Two friction hinges join a lid to its housing. Both rear walls are only 1.52 mm sheet and have a welded seam at mid-width. Each wall gets the same reinforcement inside, so 400 are needed a year.

Measured from the line of the hinge screws, at mid-width:
- Screws: countersunk M4 x 10, at 45.5 and 70.5 on each side, through a 4 mm hinge leaf and the wall.
- The wall is flat for 218 mm between its corner bends.
- Free room inside: 9.4 mm towards the hinge axis, 40 mm away from it, 8 mm deep.
- Load: 30 N at a handle 320 mm from the axis, with the lid on its stop. That is about 5 N·m per hinge.
- The lid's front edge, 287 mm out, should give no more than 2 mm from twist in one wall.
- It is welded in before painting.

Twist is the problem. Each hinge sits 50 mm from the end of the flat wall, and 5 N·m over that length would turn a 40 mm strip of the bare sheet by almost 4°. The lid's edge would move 19 mm.

A flat bar of S355, 4.76 mm thick and 40 mm high, turns only 0.14°, or 0.7 mm at the edge, at about 18 MPa. It is 216 mm long, so it reaches from corner to corner and leads the moment into the bends, which are the stiff part of the wall. It also bridges the seam.

The blank is laser cut, then drilled and tapped. The screws reach 4.5 mm into it, more than six turns of M4, where the wall alone would give two. The hole line lies 8 mm from one edge to fit the room on the hinge side. Both faces are plain, so one part serves lid and housing, turned over.

The model, in CadQuery:

```python
"""Housing backing, also used in the lid. Tapped for the hinge screws; it backs the wall's seam and leads the hinges' moment into the corners.
Y = 0 is mid-width and Z = 0 the line of the hinge screws; the wall's inner face is at X = 138.48.
Drawn as it lies in the lid, with the hinge axis towards -Z; in the housing it is turned over"""

import cadquery as cq

T = 1.52
REAR = 140
HINGE_Y = 58
HINGE_HOLES = (25, 13)
BACKING_T, BACKING_H, BACKING_L, BACKING_EDGE = 4.76, 40, 216, 8


def corners(length, width):
    return [(a * length / 2, b * width / 2) for a in (-1, 1) for b in (-1, 1)]


HINGE_SCREW_Y = [a + b for a, b in corners(2 * HINGE_Y, HINGE_HOLES[0])]

result = (
    cq.Workplane("YZ", origin=(REAR - T, 0, 0))
    .moveTo(0, BACKING_H / 2 - BACKING_EDGE)
    .rect(BACKING_L, BACKING_H)
    .pushPoints([(y, 0) for y in HINGE_SCREW_Y])
    .circle(4 / 2)
    .extrude(-BACKING_T)
)
```
